Behind a press brake's back gauge a 14 mm shaft turns at up to 900 rpm between two gearboxes. Offcuts fall there and people clean there. Cover it from above and behind; the underside may stay open.

Datum: the shaft's height, midway between the gearboxes, on the plates that carry them; y to the rear, z up.

- Gearboxes: 60 mm square, centred at x = ±575. Their rear screw heads reach y = 85.
- On each box a boss with an M5 thread, top at z = 42.5, y = 50.
- The shaft's left end is at x = 619.
- At the right an encoder reaches from x = -605 to -693. Its cable must stay free.

The fitter must be able to undo the cover from above, with one tool. 300 a year.

The two bosses already stand at one height, so a folded sheet can lie on them and be held by two M5 screws from above. I use 1.5 mm DC01, laser-cut, folded twice and powder-coated.

The top is 89 mm deep and starts 1 mm clear of the carrying plates. The rear wall's inner face is at y = 88.5, which clears the screw heads by 3.5 mm. It hangs 88 mm, to 44 mm below the shaft, and ends in a 15 mm lip turned forward. The lip stiffens the long lower edge and leaves no raw edge facing the person who cleans.

At 1260 mm the cover passes the shaft's left end by 11 mm. Both ends are open, so the encoder stands out at the right with its cable free.

The part in build123d (millimetres):

```python
"""Gauge cover. Its origin is the brief's datum, but here y runs to the front: the rear wall lies at -y."""

from build123d import *

SIDES = (-1, 1)  # right, left
UNIT_X = 575
GAUGE_PLATE_T, END_PLATE_Y = 35, -850
GAUGE_END = END_PLATE_Y - GAUGE_PLATE_T
MITRE_Y, COVER_L, COVER_D, COVER_H = -935, 1260, 90, 88
SHEET = 1.5
METRIC = {3: (0.5, 3.4, 5.5, 6.5, 5.5, 2, 2.4), 4: (0.7, 4.5, 7, 8, 7, 2.8, 3.2), 5: (0.8, 5.5, 8.5, 10, 8, 3.5, 4.7), 6: (1, 6.6, 10, 11, 10, 4, 5.2),
          8: (1.25, 9, 13, 15, 13, 5.3, 6.8), 10: (1.5, 11, 16, 18, 16, 6.4, 8.4), 12: (1.75, 13.5, 18, 20, 18, 7.5, 10.8),
          16: (2, 17.5, 24, 26, 24, 10, 14.8), 20: (2.5, 22, 30, 33, 30, 12.5, 18), 24: (3, 26, 36, 40, 36, 15, 21.5)}
PITCH, CLEAR, CAP_HEAD, COUNTERBORE, FLATS, HEX_HEAD, NUT_HEIGHT = ({d: row[k] for d, row in METRIC.items()} for k in range(7))
CUT = Mode.SUBTRACT
WAY = {"x": (1, 0, 0), "y": (0, 1, 0), "z": (0, 0, 1), "-x": (-1, 0, 0), "-y": (0, -1, 0), "-z": (0, 0, -1)}
CENTRE = [(0, 0)]


def across(axis, where):
    return {"x": Plane.YZ.offset(where), "y": Plane.XZ.offset(-where), "z": Plane.XY.offset(where)}[axis]


def outline(corners):
    """A sketch through corners (u, v) or (u, v, radius)."""
    if sum(a[0] * b[1] - b[0] * a[1] for a, b in zip(corners, [*corners[1:], corners[0]])) < 0:
        corners = corners[::-1]
    with BuildSketch() as sketch:
        Polygon(*[c[:2] for c in corners], align=None)
        for u, v, radius in (c for c in corners if len(c) == 3 and c[2]):
            fillet(sketch.vertices().sort_by_distance((u, v, 0))[0], radius)
    return sketch.sketch


def prism(axis, section, start, end, mode=Mode.ADD):
    section = outline(section) if isinstance(section, list) else section
    extrude(across(axis, min(start, end)) * section, abs(end - start), dir=WAY[axis], mode=mode)


def boss(axis, d, start, end, places=CENTRE, mode=Mode.ADD):
    with BuildSketch() as rounds:
        with Locations(*places):
            Circle(d / 2)
    prism(axis, rounds.sketch, start, end, mode)


def bore(axis, d, start, end, places=CENTRE):
    boss(axis, d, start, end, places, CUT)


def folded(path, t, radius=None):
    """The section of a bent sheet: one face follows path, the metal lies to its left."""
    radius, points = radius or t, [Vector(*p) for p in path]
    ways = [(b - a).normalized() for a, b in zip(points, points[1:])]
    face, back = [], []
    for point, before, after in zip(points, [ways[0], *ways], [*ways, ways[-1]]):
        turn = before.cross(after).Z
        behind = point + Vector(-before.Y - after.Y, before.X + after.X) * (t / (1 + before.dot(after)))
        radii = (0, 0) if abs(turn) < 1e-9 else (radius + t, radius) if turn > 0 else (radius, radius + t)
        face.append((point.X, point.Y, radii[0]))
        back.append((behind.X, behind.Y, radii[1]))
    return face + back[::-1]


with BuildPart() as cover:
    prism("x", folded([(-1, COVER_H / 2), (-COVER_D, COVER_H / 2), (-COVER_D, -COVER_H / 2), (15 - COVER_D, -COVER_H / 2)], SHEET), -COVER_L / 2, COVER_L / 2)
    bore("z", CLEAR[5], 0, COVER_H, [(s * UNIT_X, MITRE_Y - GAUGE_END) for s in SIDES])

result = cover.part
```
